The cover closes a switch's drive and carries its controls. Datum: main shaft, drive's back; z forward.

- Housing rim: z 78, x -82 to 122.5, y -54 to 50.5. Its right side steps down to z 75, but for two tabs, y ±23.5 to ±34, that rise to z 79.5. Catch windows 8.4 wide end at z 66.2: x 44 and 109 on top, -72 and 109 below.
- M5 screws, heads 8.5, seat at z 77, at (±30, ±43), on steel tubes 7 across. The housing's upper two columns round these tubes end at z 74.5, and over them the rim is notched 11.6 wide down to there; the lower two end at z 72.5, under a steel plate that fills up to z 74.5. With the screws out, the cover must stay on.
- A handle enters on the axis; moving parts there reach z 80.5. A 10 mm position mark shows 26 above.
- A shutter, z 77 to 78.5 and y ±12, slides along x over the handle's socket. It needs a guide along its upper edge near the axis, and a rib in front of its finger, which reaches down to the padlock slide and moves between x 60.6 and 85.
- Knob stem 10 at (73.5, 1.5). The cam behind it reaches z 91.3 and needs an 8 mm wide stop, 11.5 below its centre, and a detent leaf, 46 x 8 x 0.5, held at y 18.9, z 83.
- Padlock slide: x 41 to 95.5, y -38.5 to -36.5, moves along z.
- Rod, 4 mm, at (56, -24). Light pipes, 3 mm, at (114, 12) and (114, -9).

Flame retardant; 8,000 a year.

So many seats, slots and catches in one shell call for injection moulding. PC V0 is flame retardant and lets the hooks bend.

Walls are 2.5. The panel round the knob stands at z 94, so its inside, at 91.5, just clears the cam. The handle gets a tapered well, 27 across at its bevelled mouth, that ends at z 81, 0.5 above the moving parts. A window with sloping sides shows the position mark.

Four hooks keep the cover on without the screws. Each is 1.9 thick at the rim and 1.5 at the catch, 12 below it, and bends 1 mm: at most 1.5 x 1.9 x 1/12² = 2.0% strain. Their catches are square, so only a screwdriver frees them.

Posts with open slots hold the detent leaf and let its ends rock. The stop lug, the rod's boss and the light pipes' sleeves all stand on the cover's inside, so the mould's core forms them; three slides free the hooks. Screw wells are 9.6 wide.

The part in CadQuery (millimetres):

```python
"""Front cover."""

import math
import cadquery as cq

DRAFT = 0.5
SHUT_OFF = 3
BOSS_ROOT = 0.8
PLAY = 0.2  # round moulded and stamped pieces
SIDES = (1, -1)
DRIVE_LEFT, DRIVE_RIGHT, DRIVE_BOTTOM, DRIVE_TOP = -82, 122.5, -54, 50.5
DRIVE_RIM = 78
RIGHT_RIM, RIM_TABS = 75, (23.5, 34)
DRIVE_CORNER = 1.2
COVER_WALL, COVER_FACE, PANEL_FACE, PAD_FACE, COLUMN_FACE, RECESS_FACE, COVER_BLEND = 2.5, 84, 94, 97, 100, 92, 0.8
COLUMN_LEFT, COLUMN_RIGHT, PANEL_RIGHT, PANEL_BOTTOM, PANEL_TOP = -18, 23, 118, -49, 50
PAD_LEFT, PAD_TOP, BAND_TOP, BAND_BOTTOM = 92, 25.5, -17.5, -30
WINDOW, SOCKET_WELL = (-12.5, 12.5, 16.5, 36), 25
WING_LABEL, COLUMN_LABEL, BLANK = (-79.5, -19, -17.5, 17), (-16, 21, -47, -19), (-61.5, -39.5, 28.5, 43.5)
LABEL_RECESS, ENGRAVING, BLANK_SEAM = 0.3, 0.4, 0.6
DRIVE_SCREWS = [(sx * 30, sy * 43) for sx in SIDES for sy in SIDES]
DRIVE_SCREW_SEAT = 77
SCREW_WELL = 14.4
DRIVE_COLUMN_TOP = 74.5
SPACER = 7
UPPER_HOOKS_X, LOWER_HOOKS_X = (44, 109), (-72, 109)  # keep the front cover on while the drive's screws are out
HOOK_WIDE, HOOK_THICK, HOOK_INSET, HOOK_CATCH, HOOK_NOSE, HOOK_BARB = 8, 1.5, 3, 66, 3.5, 1.2  # each bends 1, a strain of 2%
LAMPS, LIGHT_PIPE, LAMP_Z = [(114, 12), (114, -9)], 3, PAD_FACE - 1.5
LAMP_SLEEVE_END = 85
LAMP_COLLAR = (4.2, 2)
CIRCLIP_Z = 74
SHUTTER_Z = 77
SHUTTER_THICK = 1.5
SHUTTER_FINGER = (79, 85)
SHUTTER_HALF = 12
SELECTOR_Z = 81.5
SELECTOR_ARM = 13
STOP_RADIUS = 11.5
SELECTOR_TURN, STOP_HALF = 90, 4
SHUTTER_TRAVEL = 2 * SELECTOR_ARM * math.sin(math.radians(SELECTOR_TURN / 2))
DETENT_LONG, DETENT_WIDE, DETENT_THICK, DETENT_Z, DETENT_PRELOAD = 46, 8, 0.5, 83, 0.6
DETENT_SLOT = 1.2  # lets the leaf's ends rock, so that it bends as a freely supported beam
DETENT_NOSE, DETENT_BEND, NOTCH_ROOT, NOTCH_ANGLE = 2.8, 2, 15.3, 35  # the leaf's V, and the notches that it drops into
LOCK_ROD_AT = (56, -24)
LOCK_ROD = 4
SOCKET_BAR_Z = SHUTTER_Z + SHUTTER_THICK + 0.5
SOCKET_BAR_THICK = 1.5
KNOB_X = 73.5
KNOB_Y = 1.5
KNOB_STEM = 10
DIAL = (28, 106, 66, 1.2)  # radius, start, sweep and width
LOCK_Y, LOCK_THICK, LOCK_LEFT, LOCK_RIGHT = -38.5, 2, 41, 95.5
KNOB_AT = (KNOB_X, KNOB_Y)
NOTCH_SEAT = NOTCH_ROOT + (DETENT_BEND + DETENT_THICK) / math.cos(math.radians(NOTCH_ANGLE))  # of the centre of the leaf's nose
DETENT_Y = KNOB_Y + NOTCH_SEAT - DETENT_PRELOAD - (DETENT_BEND + DETENT_THICK / 2) * math.sqrt(2) + DETENT_NOSE
LEFTWARD = cq.Plane(origin=(0, 0, 0), xDir=(0, 0, 1), normal=(-1, 0, 0))  # sketch in z and y, grow along -x


def stand(solid, start, end):
    """Sets a solid that grows up from z = 0 on start, so that it grows towards end."""
    return (solid if end > start else solid.mirror("XY")).translate((0, 0, start))


def rise(sketch, start, end, draft=0, blend=0):
    solid = cq.Workplane().placeSketch(sketch).extrude(abs(end - start), taper=draft)
    if blend:
        solid = solid.faces(">Z").edges().fillet(blend)
    return stand(solid, start, end)


def oblong(x0, x1, y0, y1, radius=0):
    sketch = cq.Sketch().push([((x0 + x1) / 2, (y0 + y1) / 2)]).rect(abs(x1 - x0), abs(y1 - y0)).reset()
    if radius:
        sketch = sketch.vertices().fillet(radius).reset()
    return sketch


def outline(corners, radius=0):
    """A polygon; a third number on a corner is its own radius."""
    sketch = cq.Sketch().polygon([corner[:2] for corner in corners + corners[:1]]).reset()
    for x, y, *own in corners:
        if size := own[0] if own else radius:
            sketch = sketch.vertices(cq.selectors.NearestToPointSelector((x, y, 0))).fillet(size).reset()
    return sketch


def block(x0, x1, y0, y1, start, end, radius=0, draft=0, blend=0):
    return rise(oblong(x0, x1, y0, y1, radius), start, end, draft, blend)


def turned(profile, places, start, end):
    """Revolves corners of radius and height about z, at each place."""
    solid = cq.Workplane("XZ").placeSketch(outline(profile)).revolve(360, (0, 0, 0), (0, 1, 0))
    post = stand(solid, start, end).val()
    return cq.Workplane().pushPoints(places).eachpoint(lambda place: post.moved(place), True)


def posts(places, diameter, start, end, draft=0):
    radius, long = diameter / 2, abs(end - start)
    return turned([(0, 0), (radius, 0), (radius - long * math.tan(math.radians(draft)), long), (0, long)], places, start, end)


def bosses(places, diameter, start, end, draft=DRAFT):
    """Drafted posts whose roots are rounded into the wall at start."""
    radius, long, skirt = diameter / 2, abs(end - start), diameter / 2 + BOSS_ROOT + 0.1
    profile = [(0, -0.1), (skirt, -0.1), (skirt, 0), (radius, 0, BOSS_ROOT), (radius - long * math.tan(math.radians(draft)), long), (0, long)]
    return turned(profile, places, start, end)


def rooted(x0, x1, y0, y1, radius, start, end, draft=DRAFT):
    """A drafted rib or well whose root is rounded into the wall at start."""
    skirt = BOSS_ROOT + 0.1
    rib = block(x0 - skirt, x1 + skirt, y0 - skirt, y1 + skirt, 0, -0.1, radius + skirt)
    rib = rib.union(block(x0, x1, y0, y1, 0, abs(end - start), radius, draft))
    root = cq.selectors.BoxSelector((x0 - 0.1, y0 - 0.1, -0.05), (x1 + 0.1, y1 + 0.1, 0.05), boundingbox=True)
    return stand(rib.edges(root).fillet(BOSS_ROOT), start, end)


def arc_slot(centre, level, depth, radius, start, sweep, wide):
    def at(r, angle):
        return r * math.cos(math.radians(angle)), r * math.sin(math.radians(angle))

    outer, inner, middle, end = radius + wide / 2, radius - wide / 2, start + sweep / 2, start + sweep
    return (
        cq.Workplane("XY", origin=(*centre, level))
        .moveTo(*at(outer, start))
        .threePointArc(at(outer, middle), at(outer, end))
        .tangentArcPoint(at(inner, end), relative=False)
        .threePointArc(at(inner, middle), at(inner, start))
        .tangentArcPoint(at(outer, start), relative=False)
        .close()
        .extrude(-depth)
    )


AXIS = [(0, 0)]


def pad_plan(inset):
    """The raised band under the knob, which sweeps up into the lamp pad."""
    return outline([(COLUMN_RIGHT - 4, BAND_BOTTOM + inset, 0), (PAD_LEFT + inset, BAND_BOTTOM + inset, 0.6 + inset), (PAD_LEFT + inset, PANEL_BOTTOM + 0.3 + inset),
                    (PANEL_RIGHT - inset, PANEL_BOTTOM + 0.3 + inset), (PANEL_RIGHT - inset, PAD_TOP - inset), (PAD_LEFT + inset, PAD_TOP - inset, 3.5 - inset),
                    (PAD_LEFT + inset, BAND_TOP - inset, 18 + inset), (COLUMN_RIGHT - 4, BAND_TOP - inset, 0)], 1)


def cover_hook(ceiling):
    """Snaps into a window of the housing; its catch is square, so only a screwdriver frees it. Origin on the wall's outside, which faces +y."""
    face, tip = -HOOK_INSET, HOOK_CATCH - HOOK_NOSE
    back, crest = face - HOOK_THICK, face + HOOK_BARB
    root = [(ceiling + 0.5, back - 0.3), (ceiling + 0.5, -1.5), (DRIVE_RIM, -1.5), (DRIVE_RIM, face + PLAY)]
    barb = [(HOOK_CATCH, face), (HOOK_CATCH, crest), (HOOK_CATCH - 0.6, crest - 0.05), (tip, face - PLAY), (tip, back)]
    hook = cq.Workplane(LEFTWARD).polyline(root + barb).close().extrude(HOOK_WIDE, both=True)
    return hook.intersect(block(-HOOK_WIDE / 2, HOOK_WIDE / 2, back - 2, 0, ceiling + 0.5, tip, draft=DRAFT))


wall, rib, inside, under_pad = COVER_WALL, 0.6 * COVER_WALL, COLUMN_FACE - COVER_WALL, PAD_FACE - COVER_WALL
well_end, window_end = SOCKET_BAR_Z + SOCKET_BAR_THICK + 0.5, CIRCLIP_Z + 1.5

cover = block(DRIVE_LEFT, DRIVE_RIGHT, DRIVE_BOTTOM, DRIVE_TOP, DRIVE_RIM, COVER_FACE, 1.2, DRAFT, blend=0.6)
cover = cover.union(block(COLUMN_RIGHT - 4, PANEL_RIGHT + 0.3, PANEL_BOTTOM + 0.1, PANEL_TOP - 0.2, COVER_FACE, PANEL_FACE, 1.2, DRAFT, blend=COVER_BLEND))
cover = cover.union(block(COLUMN_LEFT, COLUMN_RIGHT, PANEL_BOTTOM, PANEL_TOP - 0.2, COVER_FACE, COLUMN_FACE, 1.5, DRAFT, blend=COVER_BLEND))
for left, right, bottom, radius in ((COLUMN_RIGHT - 4, PANEL_RIGHT + 0.3, PANEL_BOTTOM + 0.1, 1.2), (COLUMN_LEFT, COLUMN_RIGHT, PANEL_BOTTOM, 1.5)):
    cover = cover.union(rooted(left, right, bottom, PANEL_TOP - 1.2, radius, COVER_FACE, COVER_FACE + 1))
cover = cover.union(rise(pad_plan(0), COVER_FACE, PAD_FACE, DRAFT, blend=COVER_BLEND))
cover = cover.cut(block(COLUMN_RIGHT, PAD_LEFT, PANEL_BOTTOM - 1, BAND_BOTTOM, RECESS_FACE, PANEL_FACE))

# Hollow behind each level
cover = cover.cut(block(DRIVE_LEFT + wall, DRIVE_RIGHT - wall, DRIVE_BOTTOM + wall, DRIVE_TOP - wall, DRIVE_RIM, COVER_FACE - wall, 1, DRAFT, blend=0.7))
for left, right, bottom, face in ((COLUMN_LEFT, PANEL_RIGHT, PANEL_BOTTOM, RECESS_FACE), (COLUMN_LEFT, PANEL_RIGHT, BAND_BOTTOM, PANEL_FACE), (COLUMN_LEFT, COLUMN_RIGHT, PANEL_BOTTOM, COLUMN_FACE)):
    cover = cover.cut(block(left + wall, right - wall, bottom + wall, PANEL_TOP - wall, DRIVE_RIM, face - wall, 1, DRAFT, blend=0.7))
cover = cover.cut(rise(pad_plan(wall + 0.1), DRIVE_RIM, under_pad, DRAFT, blend=0.7))
for low, high in ((DRIVE_BOTTOM, -RIM_TABS[1] - PLAY), (PLAY - RIM_TABS[0], RIM_TABS[0] - PLAY), (RIM_TABS[1] + PLAY, DRIVE_TOP)):
    cover = cover.union(block(DRIVE_RIGHT - wall, DRIVE_RIGHT, low, high, DRIVE_RIM, RIGHT_RIM, 1.2))
for s in SIDES:
    cover = cover.cut(block(DRIVE_RIGHT - 4, DRIVE_RIGHT + 1, s * (RIM_TABS[0] - PLAY), s * (RIM_TABS[1] + PLAY), DRIVE_RIM, DRIVE_RIM + 1.7, draft=SHUT_OFF))

# Handle well and position window
cover = cover.union(bosses(AXIS, SOCKET_WELL + 2 * rib, inside, well_end, 2))
cover = cover.union(block(COLUMN_LEFT + rib, 0, -rib / 2, rib / 2, inside, COVER_FACE - wall, draft=DRAFT))  # ties the well to the wall
cover = cover.union(rooted(WINDOW[0] - rib, WINDOW[1] + rib, WINDOW[2] - rib, WINDOW[3] + rib, 2 + rib, inside, window_end, 4))
for s in SIDES:  # ribs guide the shutter's far end when the knob is forced against the padlock
    cover = cover.union(block(s * 9, s * 11, SHUTTER_HALF + PLAY, WINDOW[2] + rib, inside, SHUTTER_Z - PLAY, draft=DRAFT))
cover = cover.cut(posts(AXIS, SOCKET_WELL, COLUMN_FACE, well_end, 2))
cover = cover.cut(posts(AXIS, SOCKET_WELL + 2, COLUMN_FACE, COLUMN_FACE - 2, 40))
cover = cover.cut(block(*WINDOW, COLUMN_FACE, window_end, 2, 4))
cover = cover.cut(block(WINDOW[0] - 0.6, WINDOW[1] + 0.6, WINDOW[2] - 0.6, WINDOW[3] + 0.6, COLUMN_FACE, COLUMN_FACE - 1, 2.6, 45))

# Screw wells
for x, y in DRIVE_SCREWS:
    face = COVER_FACE if x < 0 else PANEL_FACE if y > 0 else RECESS_FACE
    if x > 0:
        cover = cover.union(posts([(x, y)], SCREW_WELL, COVER_FACE - 1, DRIVE_COLUMN_TOP, DRAFT))
        cover = cover.union(block(x - 8, x + 7.2, y - math.copysign(7.2, y), y + math.copysign(5.6, y), face - 1, COVER_FACE - wall, draft=DRAFT))
    else:
        cover = cover.union(bosses([(x, y)], SCREW_WELL, COVER_FACE - wall, DRIVE_COLUMN_TOP))
    if y > 0:
        cover = cover.union(block(x - 5.5, x + 5.5, y, DRIVE_TOP, DRIVE_RIM, DRIVE_COLUMN_TOP, draft=DRAFT))
    cover = cover.cut(posts([(x, y)], 9.6, face, DRIVE_SCREW_SEAT, DRAFT))
cover = cover.cut(posts(DRIVE_SCREWS, SPACER + 0.1, DRIVE_SCREW_SEAT, DRIVE_COLUMN_TOP))
lean = (COVER_FACE - DRIVE_RIM) * math.tan(math.radians(DRAFT))
cover = cover.cut(  # the upper well's root ends in the wall
    cq.Workplane("YZ", origin=(DRIVE_LEFT, 0, 0))
    .polyline([(DRIVE_TOP, DRIVE_RIM), (DRIVE_TOP + wall, DRIVE_RIM), (DRIVE_TOP + wall, COVER_FACE), (DRIVE_TOP - lean, COVER_FACE)])
    .close()
    .extrude(COLUMN_LEFT - DRIVE_LEFT)
)
# The right-hand wells' blocks are rounded into the ceilings that they hang from
upper, lower = [
    cq.selectors.BoxSelector((30 - 8.1, s * (43 - 7.3), face - wall - 0.01), (30 + 7.3, s * 43, face - wall + 0.01))
    for s, face in ((1, PANEL_FACE), (-1, RECESS_FACE))
]
cover = cover.edges(upper + lower).fillet(DRIVE_CORNER / 2)

# Label recesses and the blanked opening with its gate mark
for recess, face in ((WING_LABEL, COVER_FACE), (COLUMN_LABEL, COLUMN_FACE)):
    cover = cover.cut(block(*recess, face, face - LABEL_RECESS, 1.5, blend=PLAY))
blank_wide, blank_high = BLANK[1] - BLANK[0], BLANK[3] - BLANK[2]
cover = cover.cut(
    cq.Workplane("XY", origin=((BLANK[0] + BLANK[1]) / 2, (BLANK[2] + BLANK[3]) / 2, COVER_FACE))
    .rect(blank_wide, blank_high)
    .rect(blank_wide - 2 * BLANK_SEAM, blank_high - 2 * BLANK_SEAM)
    .extrude(-ENGRAVING)
)
cover = cover.cut(posts([(BLANK[1] - 8, (BLANK[2] + BLANK[3]) / 2)], 4.5, COVER_FACE, COVER_FACE - 0.5, 70))

# The arc that the knob is read by
cover = cover.cut(arc_slot(KNOB_AT, PANEL_FACE, ENGRAVING, *DIAL))
cover = cover.cut(posts([KNOB_AT], KNOB_STEM + PLAY, PANEL_FACE, PANEL_FACE - wall))

# A rib backs the shutter's finger against a pull on the padlock slide
finger = LOCK_Y + LOCK_THICK + 1
cover = cover.union(rooted(SHUTTER_FINGER[0] - SHUTTER_TRAVEL - 1, SHUTTER_FINGER[1] + 1, finger, finger + rib + PLAY, 0.6, RECESS_FACE - wall, SHUTTER_Z + SHUTTER_THICK + 0.35))
cover = cover.cut(block(LOCK_LEFT - PLAY, LOCK_RIGHT + PLAY, LOCK_Y - PLAY, LOCK_Y + LOCK_THICK + PLAY, PAD_FACE, RECESS_FACE - wall - 1, draft=DRAFT))

# Stop lug, detent posts, the lock rod's boss and lamp sleeves
cover = cover.union(block(KNOB_X - STOP_HALF, KNOB_X + STOP_HALF, KNOB_Y - STOP_RADIUS - 2, KNOB_Y - STOP_RADIUS + 2, PANEL_FACE - wall, SELECTOR_Z + 5, 0.6, DRAFT))
for s in SIDES:
    end = KNOB_X + s * DETENT_LONG / 2
    cover = cover.union(block(end - s * 3, end + s * 2, DETENT_Y - 2.3, DETENT_Y + 2.3, under_pad if s > 0 else PANEL_FACE - wall, DETENT_Z, draft=DRAFT))
    cover = cover.cut(block(end - s * 4, end + s * 0.2, DETENT_Y + DETENT_THICK / 2 - DETENT_SLOT, DETENT_Y + DETENT_THICK / 2, DETENT_Z, DETENT_Z + DETENT_WIDE))
cover = cover.union(posts([LOCK_ROD_AT], 9.5, under_pad, SOCKET_BAR_Z + SOCKET_BAR_THICK, DRAFT))
cover = cover.cut(posts([LOCK_ROD_AT], LOCK_ROD + 0.4, SOCKET_BAR_Z + SOCKET_BAR_THICK, under_pad, DRAFT))
cover = cover.union(posts(LAMPS, LIGHT_PIPE + 3, under_pad, LAMP_SLEEVE_END, DRAFT))
cover = cover.cut(posts(LAMPS, LIGHT_PIPE, PAD_FACE, DRIVE_RIM))
cover = cover.cut(posts(LAMPS, LIGHT_PIPE + 0.4, LAMP_SLEEVE_END, LAMP_Z - 4.5, DRAFT))
cover = cover.cut(posts(LAMPS, LAMP_COLLAR[0] + 0.6, DRIVE_RIM, LAMP_SLEEVE_END, DRAFT))
cover = cover.cut(posts(LAMPS, LIGHT_PIPE + 1, PAD_FACE, PAD_FACE - 1, 40))
for x in UPPER_HOOKS_X:
    cover = cover.union(cover_hook(PANEL_FACE - wall).translate((x, DRIVE_TOP, 0)))
for x in LOWER_HOOKS_X:
    cover = cover.union(cover_hook(COVER_FACE - wall).rotate((0, 0, 0), (0, 0, 1), 180).translate((x, DRIVE_BOTTOM, 0)))

result = cover
```
